- Hinge pin between a bending link and the aluminium outer segment of a prosthetic finger.
- Segment: a fork 10.8 mm wide overall. One cheek is 1.0 mm thick, the slot 3.5 mm, the other cheek 6.3 mm. The fork is covered afterwards, so nothing may stand out of it.
- Link: hard-rolled stainless, 1.2 mm thick, 0.1 mm from the thin cheek. It swings on the pin at every grip.
- Neighbour in the slot: a steel bar with an end radius of 3.5 mm, centred 5.0 mm from the pin's centre.
- Holes in fork and link are reamed to suit the pin.
- Load: 650 N from the link at most, when a knock makes the finger's clutch slip at 3.5 N m, or 50 N push the fingertip against the open stop. In a grip the motor stalls at 1.8 N m, which gives 650 × 1.8 / 3.5 = 334 N at most. No relubrication between services.
- 1,200 a year.

The steel bar limits the diameter: 5.0 − 3.5 leaves 1.5 mm of radius, so a 3 mm pin would rub. I take 2.5 mm, which clears the bar by 0.25 mm.

The link then presses the pin with 650 / (2.5 × 1.2) = 217 MPa. That is too high for a pin that swings under it at every grip, however slowly, but it comes only with a knock or a push on the stop, and stays well below the 400 MPa or so at which hard-drawn bronze yields. A grip gives 334 / (2.5 × 1.2) = 111 MPa at most, and only once the finger has closed and the link has all but stopped; on the way there it swings nearly unloaded. I choose phosphor bronze, because a stainless pin in a stainless link with little grease tends to gall. The thin cheek takes up to four fifths of the load, 520 N, which shears the pin with 106 MPa.

The pin is 10 mm long in a 10.8 mm fork, so it can sit flush on the thin side, where the cheek is only a millimetre thick, and stay below the surface on the other.

It is turned 0.015 mm over size to grip both cheeks, and chamfered 0.25 mm at each end to start the press. No head or clip is needed.

CAD program (FreeCAD, mm):

```python
"""Link pin."""

import FreeCAD as App
import Part
from FreeCAD import Vector

PIN_GRIP = 0.015
LINK_PIN_D, LINK_PIN_L = 2.5, 10  # phosphor bronze, held in both cheeks of the fork: at 650 N, 220 MPa under the link and 190 of bending


def dowel(d, length):
    pin = Part.makeCylinder((d + PIN_GRIP) / 2, length)
    rims = [e for e in pin.Edges if isinstance(e.Curve, Part.Circle)]
    return pin.makeChamfer(d / 10, rims)


result = dowel(LINK_PIN_D, LINK_PIN_L)
Part.show(result)
```
